Under each arm of a small drone hangs a speed controller in a film sleeve, and the craft stands on these controllers when it lands. Something has to hold each one to its arm and cushion it.

- Controller: 11 g, with a flat top of 41 x 19 mm that isn't perfectly even. Leads leave at both ends.
- Arm: flat underside, centred on the controller, widening from 17 mm to 20 mm over the length of the joint. Two 3.2 mm holes lie on its centre line, 6 and 13 mm from the controller's middle.
- A cable tie round arm and controller gives a second hold.
- Standing load: up to 2 N on one controller, pressing it against the arm.
- The controller must come off in the field without tools beyond a cutter.
- Twelve a year, for dry outdoor use.

Screws would need ears that a sleeved controller doesn't have, so I stick it on with double-sided foam tape, cut by laser. The foam follows the uneven sleeve, softens landings a little and peels off for a repair.

The piece is 34 x 15 mm. That stays 3.5 mm inside each end of the controller's flat top, clear of the leads, and about 1 mm inside the arm's edges at the narrow end, so no sticky border collects dirt. Its area is about 510 mm², so 2 N presses it with only 4 kPa. The two holes take away little of that.

It is 1 mm thick. The corners have a 1.5 mm radius so that they don't start to lift.

The model, in build123d:

```python
"""Controller tape."""

from build123d import *

WINDOW_R = 1.5
TAPE = (34, 15, 1)

with BuildPart() as tape:
    with BuildSketch():
        RectangleRounded(*TAPE[:2], WINDOW_R)
    extrude(amount=TAPE[2])

result = tape.part
```
